An impulse ground radar listens with flat dipoles whose main resonance should lie between 1.2 and 1.5 GHz, and this part is the screened half of one. Its zero is the feed point, where it is soldered to the 6.35 mm body of a coaxial connector; the other half, on the connector's pin, points the opposite way 2.4 mm lower and must not touch it, and a plastic post supports this half with two 2.9 mm screws at 10.5 mm along and 6.5 mm either side. A case wall stands 38 mm to one side (35 mm for the one in four that sits at the case's thicker back) and a plastic frame lies 16.8 mm below; it works outdoors in a case that is open above and drained below, bears no load but its lead's, and eight are needed a year.

Pulses need a wide band, so each half is a broad fan and not a rod.

- **Length:** 47 mm along the metal. Two halves of 56 mm would make 112 mm, half a wave at 300 / (2 × 0.112) = 1,340 MHz, but that holds only for a thin wire. A broad half resonates where its length, plus the radius of a rod of equal surface, is 0.24 of a wave. The metal averages 40 mm wide, so that radius is 40 / 2π = 6.4 mm, and the resonance lies at 0.24 × 300 / 0.0534 = 1,350 MHz, or 1.35 GHz. Halves of 56 mm, with a radius of 6.5 mm, would resonate at 0.24 × 300 / 0.0625 = 1,150 MHz and miss the 1.2 GHz limit by 0.05 GHz. The plastic around it lowers the figure, and 0.15 GHz is left above the limit for that. The half on the pin needs the same 47 mm, which is asked of its designer.
- **Shape:** the fan widens from the feed to 44 mm, then runs into an ellipse 56 mm wide. That is 28 mm to either side, 10 short of the case wall and 7 short of its thicker back.
- **Droop:** beyond 16 mm the wing bends down by 18°. Its tip drops about 10 mm and stays clear of the frame.
- **Feed end:** a 9 mm disc with a 6.5 mm hole leaves a ring 1.25 mm wide to solder to the connector's body.
- **Screw holes:** 3.4 mm, which leaves 0.25 mm of play all round. Both halves are soldered to the connector first, and the play lets them meet the post's pilot holes.

Brass C260 solders easily and bends without cracking. At 0.5 mm it heats quickly under the iron. It is laser cut and bent once.

The part in FreeCAD (millimetres):

```python
"""Receiver element."""

import math
import FreeCAD as App
import Part
from FreeCAD import Vector

CLEAR = {3: 3.4, 4: 4.5, 5: 5.5, 6: 6.6, 20: 21}
SMA_HOLE = 6.5
RECEIVER = (94, 56)
ELEMENT_T, ELEMENT_FLAT, ELEMENT_WAIST, ELEMENT_DROOP, ELEMENT_BEND_R, ELEMENT_SCREW_PITCH = 0.5, 32, 44, 18, 1, (21, 13)
SCREEN_TIP_D = 9
Y, Z = Vector(0, 1, 0), Vector(0, 0, 1)


def corners(w, h=None, at=(0, 0)):
    return [(at[0] + i * w / 2, at[1] + j * (h or w) / 2) for i in (-1, 1) for j in (-1, 1)]


def holes(d, points, a, b):
    return [Part.makeCylinder(d / 2, b - a, Vector(x, y, a)) for x, y in points]


def make_wing(length, width, tip, hole):
    """Half a bow-tie dipole: a flat fan from the feed point, then an ellipse that droops.

    The element is soldered to the connector's body and the feed wing to its pin; the two don't touch.
    """
    half, waist, droop, t, r = ELEMENT_FLAT / 2, ELEMENT_WAIST, math.radians(ELEMENT_DROOP), ELEMENT_T, ELEMENT_BEND_R
    root = App.Placement(Vector(half + r * math.sin(droop), 0, -r * (1 - math.cos(droop))),
                         App.Rotation(Y, ELEMENT_DROOP))
    past = math.sqrt(1 - (waist / width) ** 2)
    reach = (length / 2 - half) / (1 + past)

    # The ellipse's long axis lies along y; it is cut off at the waist
    centre = Vector(reach * past, 0, 0)
    ellipse = Part.Ellipse(centre + Vector(0, width / 2, 0), centre + Vector(reach, 0, 0), centre)
    cutoff = math.asin(past)
    wing = Part.Face(Part.Wire([
        Part.ArcOfEllipse(ellipse, 0, math.pi + cutoff).toShape(),
        Part.LineSegment(Vector(0, -waist / 2, 0), Vector(0, waist / 2, 0)).toShape(),
        Part.ArcOfEllipse(ellipse, 2 * math.pi - cutoff, 2 * math.pi).toShape(),
    ])).extrude(Z * t)
    wing = wing.transformed(root.toMatrix())

    # Flat fan with a round tip
    fan = Part.makePolygon([Vector(0, -tip / 2, 0), Vector(half, -waist / 2, 0),
                            Vector(half, waist / 2, 0), Vector(0, tip / 2, 0)])
    nose = Part.Arc(Vector(0, tip / 2, 0), Vector(-tip / 2, 0, 0), Vector(0, -tip / 2, 0)).toShape()
    flat = Part.Face(Part.Wire(fan.Edges + [nose])).extrude(Z * t)

    # Bend between the fan and the ellipse
    section = Part.Face(Part.makePolygon([Vector(half, -waist / 2, 0), Vector(half, waist / 2, 0),
                                          Vector(half, waist / 2, t), Vector(half, -waist / 2, t),
                                          Vector(half, -waist / 2, 0)]))
    bend = section.revolve(Vector(half, 0, -r), Y, ELEMENT_DROOP)

    p = flat.multiFuse([bend, wing]).removeSplitter()
    return p.cut(holes(hole, [(0, 0)], 0, t) + holes(CLEAR[3], corners(*ELEMENT_SCREW_PITCH)[2:], 0, t))


result = make_wing(*RECEIVER, SCREEN_TIP_D, SMA_HOLE)
Part.show(result)
```
